The round forearm of an underwater arm, 110 mm across, is too heavy in water, and needs buoyancy on the side that folds toward the upper arm. Two equal blocks lie end to end in the 188 mm between the forearm's collars, each facing a similar block on the other side that is 126 mm wide, and each pair is held by a tie drawn round it; on the folding side nothing may stand more than 70 mm from the forearm's axis. Each block should lift at least 0.2 kg in sea water and must survive 300 m, and six are needed a year.

At 300 m the pressure is 30 bar, so I choose closed-cell PVC foam of 250 kg/m³ that crushes at 50 bar or more. It is routed from block.

The piece is half a box with a 55 mm radius hollow that lies on the forearm. It is 126 mm wide, level with the block opposite, and reaches 64 mm from the axis, inside the 70 allowed. At its thinnest, 8 mm of foam is left beside the hollow. The section is about 3,280 mm², so a 93 mm length holds 0.305 litre and lifts 0.305 × (1.025 − 0.25) = 0.24 kg.

Two lengths leave 2 mm between the collars. The flat faces stop 0.5 mm short of the axis, so the tie pulls the foam onto the tube before the halves touch. The outer corners have 8 mm radii, round which the tie can bend.

The part in build123d (millimetres):

```python
"""Inner float."""

import math
from functools import cache
from build123d import *

FORE_D = 110
FLOAT_W = 126
FLOAT_GAP = 1
FLOAT_IN = 64
FLOAT_L = 93
FLOAT_R = 8


def sin(angle):
    return math.sin(math.radians(angle))


def cos(angle):
    return math.cos(math.radians(angle))


def outline(corners):
    """A face from corners (x, y) or (x, y, radius)."""
    points, ends, edges = [Vector(*c[:2]) for c in corners], [], []
    for k, corner in enumerate(corners):
        radius, here = corner[2] if len(corner) > 2 else 0, points[k]
        a, b = (points[k - 1] - here).normalized(), (points[(k + 1) % len(points)] - here).normalized()
        angle = a.get_angle(b) / 2
        back = radius * cos(angle) / sin(angle)
        ends.append((here + a * back, here + (a + b).normalized() * (radius / sin(angle) - radius) if radius else None, here + b * back))
    for k, (start, middle, end) in enumerate(ends):
        if (start - ends[k - 1][2]).length > 1e-6:
            edges.append(Edge.make_line(ends[k - 1][2], start))
        if middle is not None:
            edges.append(Edge.make_three_point_arc(start, middle, end))
    face = Face(Wire(edges))
    return face if face.normal_at().Z > 0 else -face


def forearm_float(depth):
    """Half a box of structural foam; two boxes lie between the forearm's collars."""
    with BuildPart() as part:
        with BuildSketch():
            add(outline([(FLOAT_GAP / 2, -FLOAT_W / 2), (depth, -FLOAT_W / 2, FLOAT_R), (depth, FLOAT_W / 2, FLOAT_R), (FLOAT_GAP / 2, FLOAT_W / 2)]))
            Circle(FORE_D / 2, mode=Mode.SUBTRACT)
        extrude(amount=FLOAT_L)
    return part.part


@cache
def make_inner_float():
    return forearm_float(FLOAT_IN)


result = make_inner_float()
```
